Our delivery robot needs its top cover, which holds the touch screen. Lengths are from the wheel axis, heights from the floor.

The cabin is 410 x 440 mm with 75 mm corners. Its panels end at 921; in front a door reaches up to 942 and its corners fall to the panels' height between 186 and 157 ahead. The roof plate's top is at 942, with four 4.5 mm holes at 186 to each side, 95 ahead and behind, screwed from below. The screen's glass is 264 x 172 x 2 mm. Behind it the unit is 232 x 148 mm; measured from the glass's face it is 8 deep, and partly 26 deep; it must clear the roof by 10 mm. The user stands in front and looks down on it. Three radio aerials have to work under the cover.

Nothing may rise above 1,100. Guests press and lean on it with 40 N. We make 2,000 a year.

The aerials rule out metal, so this is a 3 mm ABS moulding, painted white.

Its lower edge follows the door and panels with a 1 mm seam, falling at the front corners. The rim is 971 high in front. A screen unit 26 mm deep doesn't fit under a flat top at that height, so the middle rises in a hump to about 989. The glass sits on its front slope, centred 74 ahead and 981 high, tilted 4.3 degrees toward the user. The unit then clears the roof by about 12 mm.

The glass lies in a recess with 0.3 to 0.4 mm round it at the floor, on a 2.8 mm ledge. For the mould, the recess and the opening in it are cut straight up, not square to the tilted glass, so at the glass's face the gap is about 0.25 mm in front and 0.55 behind. The opening inside is 236 x 152 and lies 0.3 mm further back at the ledge's top, so the ledge bears on at least 9.2 mm all round, inside the glass's ground edge, enough for tape and for pressing fingers.

Four cored bosses reach down to the roof for 4.2 mm thread-forming screws from below, so none shows on top.

The part in FreeCAD (millimetres):

```python
"""Cap."""

import math

import FreeCAD as App
import Part
from FreeCAD import Vector

HALF_W, HALF_D, CORNER = 205, 220, 75  # the plan
WALL = 3
SEAM = 1
DRAFT = 1.2  # the bosses' outsides; their bores have half of it, the cap's walls 0.7
UPPER_DOOR_Z = (566, 942)
DOOR_CORNER_Y = (-186, -157)
DOOR_BLEND = 28
CAP_Z, RIM_Z, RIM_FALL, RIM_EDGE = 922, 971, 1.8, 4  # the rim falls toward the rear
HUMP_W, HUMP_D, HUMP_CORNER, HUMP_SLOPE, HUMP_BLEND, CREST_Y = 356, 392, 52, 38, 45, 16
SCREEN_W, SCREEN_D, SCREEN_Y, SCREEN_Z, SCREEN_TILT, GLASS_T = 264, 172, -74, 981, 4.3, 2
PANEL_W, PANEL_D = 232, 148
RECESS_COVE = 1
LEDGE_T = 2.8
LEDGE_SLOPE = 18
SHEET = 2
ROOF_Z = 940
CAP_BOSS = (186, 95)
SIDES = (-1, 1)
UP = Vector(0, 0, 1)
RIGHT = Vector(1, 0, 0)


def tan(degrees):
    return math.tan(math.radians(degrees))


def corners(half_x, half_y):
    return [(sx * half_x, sy * half_y) for sx in SIDES for sy in SIDES]


def nearest(shapes, point):
    vertex = Part.Vertex(point)
    return min(shapes, key=lambda shape: shape.distToShape(vertex)[0])


def panel(w, d, radius, z=0):
    """The outline of a rectangle with round corners, centred on the z axis."""
    x, y = w / 2 - radius, d / 2 - radius
    places = [(x, y, 0), (-x, y, 90), (-x, -y, 180), (x, -y, 270)]
    arcs = [Part.makeCircle(radius, Vector(cx, cy, z), UP, a, a + 90) for cx, cy, a in places]
    edges = []
    for i, arc in enumerate(arcs):
        edges += [Part.makeLine(arcs[i - 1].Vertexes[1].Point, arc.Vertexes[0].Point), arc]
    return Part.Wire(edges)


def prism(w, d, radius, height, taper=0):
    """A block with round corners that stands on z = 0 and narrows upward by the taper."""
    inset = height * tan(taper)
    top = panel(w - 2 * inset, d - 2 * inset, radius - inset, height)
    return Part.makeLoft([panel(w, d, radius), top], True, True)


def bosses(places, height, screw, bore_draft=DRAFT):
    """Cored bosses for thread-forming screws, and their bores. Each place is a boss's top; its root lies 1 past the given height, inside the wall."""
    outsides = [Part.makeCone(screw, screw + (height + 1) * tan(DRAFT), height + 1, place) for place in places]
    bores = [
        Part.makeCone(0.4 * screw, 0.4 * screw - (height + 0.5) * tan(bore_draft), height + 0.5, place)
        for place in places
    ]
    return outsides, bores


def top_seam(lift, to):
    """What lies between the seam under the cap and the height to."""
    high, low, end = UPPER_DOOR_Z[1] + lift, CAP_Z - SEAM + lift, HALF_D + 1
    knees = [(DOOR_CORNER_Y[0] + lift / 2, high), (DOOR_CORNER_Y[1] + lift / 2, low)]
    points = [(-end, high), *knees, (end, low), (end, to), (-end, to), (-end, high)]
    side = Part.Face(Part.makePolygon([Vector(-HALF_W - 1, y, z) for y, z in points]))
    body = side.extrude(RIGHT * (2 * HALF_W + 2))
    return body.makeFillet(DOOR_BLEND, [nearest(body.Edges, Vector(0, y, z)) for y, z in knees])


SCREEN = App.Placement(Vector(0, SCREEN_Y, SCREEN_Z), App.Rotation(RIGHT, SCREEN_TILT))


def rim(y):
    return RIM_Z - (y + HALF_D) * tan(RIM_FALL)


def rim_edges(body, inset):
    """The edges that lie in the plane of the rim."""
    return [e for e in body.Edges if all(abs(v.Z - rim(v.Y) + inset) < 1e-3 for v in e.Vertexes)]


def crest(inset):
    """What lies above the hump's rise under the screen, and above its fall behind it."""
    slope = lambda y: Vector(-HALF_W, y, SCREEN_Z - inset + (y - SCREEN_Y) * tan(SCREEN_TILT))
    start, knee = slope(-205), slope(CREST_Y)
    end = Vector(-HALF_W, 215, rim(215) + 2 - inset)
    # the fall is an arc that leaves the rise tangentially
    chord = end - knee
    tilt, chord_tilt = math.radians(SCREEN_TILT), math.atan2(chord.z, chord.y)
    reach = chord.Length / 2 / math.cos((tilt - chord_tilt) / 2)
    half = (tilt + chord_tilt) / 2
    middle = knee + Vector(0, reach * math.cos(half), reach * math.sin(half))
    rise = Part.LineSegment(start, knee).toShape()
    fall = Part.Arc(knee, middle, end).toShape()
    over = Part.makePolygon([end, Vector(-HALF_W, end.y, RIM_Z + 50), Vector(-HALF_W, start.y, RIM_Z + 50), start])
    return Part.Face(Part.Wire([rise, fall] + over.Edges)).extrude(RIGHT * (2 * HALF_W))


def cap_body(inset):
    """The cap as a solid: a flat rim, and a hump with hollow flanks."""
    top = App.Placement(Vector(0, 0, rim(0) - inset), App.Rotation(RIGHT, -RIM_FALL)).toMatrix()
    body = prism(2 * (HALF_W - inset), 2 * (HALF_D - inset), CORNER - inset, RIM_Z + 2 * SEAM - CAP_Z, 0.7)
    body = body.translated(Vector(0, 0, CAP_Z - SEAM))
    body = body.cut(Part.makeBox(500, 500, 50, Vector(-250, -250, 0)).transformed(top))
    body = body.makeFillet(RIM_EDGE - inset, rim_edges(body, inset))

    hump = prism(HUMP_W - 2 * inset / 3, HUMP_D - 2 * inset / 3, HUMP_CORNER - inset / 3, 32, 90 - HUMP_SLOPE)
    body = body.fuse(hump.transformed(top))
    foot = [
        e
        for e in rim_edges(body, inset)
        if all(abs(v.X) < HUMP_W / 2 + 1 and abs(v.Y) < HUMP_D / 2 + 1 for v in e.Vertexes)
    ]
    body = body.makeFillet(HUMP_BLEND - inset, foot)
    body = body.cut(crest(inset))
    if inset:  # under the crease that runs round the crest
        crown = nearest(body.Faces, SCREEN.Base)
        body = body.makeFillet(WALL, [nearest(crown.Edges, Vector(HALF_W, SCREEN_Y, SCREEN_Z))])
    return body


def under_screen(shape, depth):
    """The shape, moved from the plan to the given depth under the screen's face."""
    place = SCREEN * App.Placement(Vector(0, 0, -depth), App.Rotation())
    return shape.transformed(place.toMatrix())


def recess(w, d, radius, depth, height):
    """A tilted seat under the screen, with upright walls."""
    return under_screen(Part.Face(panel(w, d, radius)), depth).extrude(UP * height)


def make_cap():
    cap = cap_body(0).cut(cap_body(WALL))
    cap = cap.cut(top_seam(SEAM, CAP_Z - 5))
    # the ledge for the screen's bezel runs out into the wall
    ledge = prism(SCREEN_W + 2, SCREEN_D + 2, 4, 2.5, LEDGE_SLOPE - 90)
    cap = cap.fuse(under_screen(ledge, GLASS_T + LEDGE_T))
    cap = cap.cut(recess(SCREEN_W + 0.6, SCREEN_D + 0.8, 3.3, GLASS_T + 0.05, 5))
    cap = cap.makeFillet(RECESS_COVE, [nearest(cap.Edges, SCREEN.multVec(Vector(SCREEN_W / 2, 0, -GLASS_T)))])
    cap = cap.cut(recess(PANEL_W + 4, PANEL_D + 4, 3, 6, 6))
    for x, y in corners(*CAP_BOSS):
        height = round(rim(y)) - ROOF_Z - SHEET - 1.5
        outsides, bores = bosses([Vector(x, y, ROOF_Z + SHEET)], height, 4.2, DRAFT / 2)
        cap = cap.fuse(outsides).cut(bores)
    return cap


result = make_cap()
Part.show(result)
```
